A rod lifts the forearm of a palletising robot. This is its middle, between two steel eyes.

- The eyes' pin axes are parallel and 1,220 mm apart.
- Each eye has a round socket toward the other: 63.2 mm bore, 20 mm deep, with its mouth 125 mm from the pin axis.
- Worst load: 111 kN along the rod, in pull or push, when the drive peaks with the elbow folded.
- The joints are permanent. The pin bores are finished after joining, so small errors in length are allowed.
- Brick dust and damp; painted.
- Needed: 200 a year.

The sockets settle the outside at 63 mm, so the wall is what I choose. With 8 mm the tube has 1,382 mm² and sees 80 MPa at the worst load. In push, the elastic buckling load of a pinned strut of 1,220 mm is about 740 kN, more than the 490 kN at which the steel yields, so buckling doesn't set the size.

S355 tube is strong enough and welds without preheating at this wall. It is sawn to length: 1,008 mm, which leaves 1 mm of float at the bottom of each socket. The eyes can then be set to the right distance in the welding jig, whatever the saw's error, and the tube still sits 19 mm deep in each. Drawn tube of this size can be 0.3 mm over, though, and the sockets allow only 0.2 mm. Any end that measures more than 63.1 mm is therefore skimmed to 63 mm over its last 25 mm.

Once both eyes are welded on, the tube is shut. A 4 mm vent in its side, 80 mm from one end, lets the hot air out. Left open, it would let damp into the bare bore, so it is filled with polyurethane sealant, which takes paint. That is done after stress relief, whose heat would burn the sealant, and before the pin bores are finished, so that no coolant gets in either. The model below shows the tube as it goes to the welder: at its nominal 63 mm throughout, with the vent open.

The model, in FreeCAD:

```python
"""Push rod tube."""

import FreeCAD as App
import Part
from FreeCAD import Vector

ARM_LENGTH = 1220

# 7 mm fillet welds; the rod is stress-relieved, and then both eyes are bored
ROD_EYE_SHANK = 125
ROD_EYE_SOCKET = 20
ROD_EYE_FLOAT = 1
ROD_EYE_VENT = 4

PUSH_ROD_D = 63
PUSH_ROD_WALL = 8

TUBE_START = ROD_EYE_SHANK - ROD_EYE_SOCKET + ROD_EYE_FLOAT

start = Vector(TUBE_START, 0, 0)
length = ARM_LENGTH - 2 * TUBE_START
along = Vector(1, 0, 0)

tube = Part.makeCylinder(PUSH_ROD_D / 2, length, start, along)
bore = Part.makeCylinder(PUSH_ROD_D / 2 - PUSH_ROD_WALL, length, start, along)
tube = tube.cut(bore)

# filled with sealant after stress relief, before the eyes are bored
rod_vent = Part.makeCylinder(
    ROD_EYE_VENT / 2,
    PUSH_ROD_WALL + 3,
    Vector(TUBE_START + 80, 0, -PUSH_ROD_D / 2 - 1),
)
tube = tube.cut(rod_vent)

result = tube
Part.show(result)
```
